When the robot's deck is down, its nose rests on two rubber pads, 80 mm across, that stand on an 8 mm sill plate. The plate alone is too thin. I need a stiffener under it that takes the load to the hull's sides.

From the robot's middle, the pads sit at 310 mm left and right, on one line across the hull. The side plates' inner faces are at 430 mm. With the arm stretched out ahead and fully loaded, each pad carries 12 kN; with the arm turned toward a front corner, one pad may take 23 kN alone. Two tank necks pass through 60 mm holes in the sill, centred 75 mm behind the pads' line and 215 mm to each side; leave them clear. The pads' studs end within the sill. One is needed this year.

The load sits only 120 mm from each side plate, so a solid flat bar is enough and needs nothing but two saw cuts. I take S355 bar, 60 × 30 mm and 860 mm long, laid flat under the pads' line and welded to sill and side plates.

The worst bending comes from one pad alone: 23 kN × 120 × 740 / 860 = 2.37 kNm. The section modulus is 60 × 30² / 6 = 9,000 mm³, so the bar alone sees 264 MPa, with a factor of 1.3 to yield. The sill welded on top of it helps further.

Its 60 mm width backs most of each 80 mm pad. The rear face lies 30 mm behind the pads' line, and the necks' holes begin at 45 mm, which leaves 15 mm. The bar has no holes, since the studs stop in the sill.

The part in CadQuery (millimetres):

```python
"""Sill rib. Takes the weight of deck and arm from the pads to the hull's sides"""

import cadquery as cq

HULL_X, HULL_T = 440, 10
INSIDE_X = HULL_X - HULL_T
SILL_Z = 930
PAD_Y, SILL_RIB = -480, (60, 30)

result = (
    cq.Workplane("XY", origin=(0, PAD_Y, SILL_Z - SILL_RIB[1]))
    .box(2 * INSIDE_X, SILL_RIB[0], SILL_RIB[1], centered=(True, True, False))
)
```
